The rear of a moving print head, 76 mm wide and 168 mm high, must be closed by a panel that carries its cable sockets and lets warm air out through at least 400 mm² of openings no wider than 4 mm. Seen from behind, from the lower left corner, the frame has M3 threads at x 15 and 62, z 4 and 164; two M20 sockets with 32 mm square flanges go at x 23, z 76 and 140, and two M12 sockets at z 38, x 19 and 40. A bar and its guide rail end above the housing, at x 1 to 36 and z 168 to 193, and need covering too; plugs go in with about 50 N, and 60 heads are built a year.

Plugging force is the load to check. It bends the panel most at the lower M20 socket: 76 mm less one 20.2 mm hole and three 3 mm vents leaves 46.8 mm. Held only by its end screws, a 2 mm plate sees 50 × 39.6/(46.8 × 2²/6) = 63 MPa there. Aluminium 5052-H32 yields at about 190 MPa.

The panel is flat, cut by laser, tumbled and anodised. Its left part rises to z 193 and x 38, so the same piece covers the ends of bar and rail.

The sockets fill the left side, so the vents go on the right: three columns of 21 holes, 3 mm each. That gives 63 × 7.07 = 445 mm². The holes for sockets are 20.2 and 12.2 mm, and those for the frame screws 3.2 mm.

The part in CadQuery (millimetres):

```python
"""Back panel."""

import cadquery as cq


def grid(xs, zs):
    """Every point with one of these x and z."""
    xs, zs = (v if isinstance(v, (list, tuple, range)) else [v] for v in (xs, zs))
    return [(x, z) for x in xs for z in zs]


HEAD_W = 76
HEAD_H = 168
FRAME_T = 8
BACK_T = 2
EDGE_Z = (FRAME_T / 2, HEAD_H - FRAME_T / 2)
END_SCREW_X = (15, 62)
SPINE_X = 11
SPINE = 25
HEAD_SOCKETS, HEAD_SUPPLIES = grid(23, (140, 76)), grid((19, 40), 38)
VENT_HOLES = grid((54, 60, 66), range(34, 156, 6))

step = SPINE_X + SPINE + 2
panel = (
    cq.Workplane("XZ")
    .polyline([(0, 0), (HEAD_W, 0), (HEAD_W, HEAD_H), (step, HEAD_H), (step, HEAD_H + SPINE), (0, HEAD_H + SPINE)])
    .close()
    .extrude(-BACK_T)
    .edges("|Y")
    .fillet(1)
)
for points, d in ((grid(END_SCREW_X, EDGE_Z), 3.2), (HEAD_SOCKETS, 20.2), (HEAD_SUPPLIES, 12.2), (VENT_HOLES, 3)):
    panel = panel.pushPoints(points).hole(d)

result = panel
```
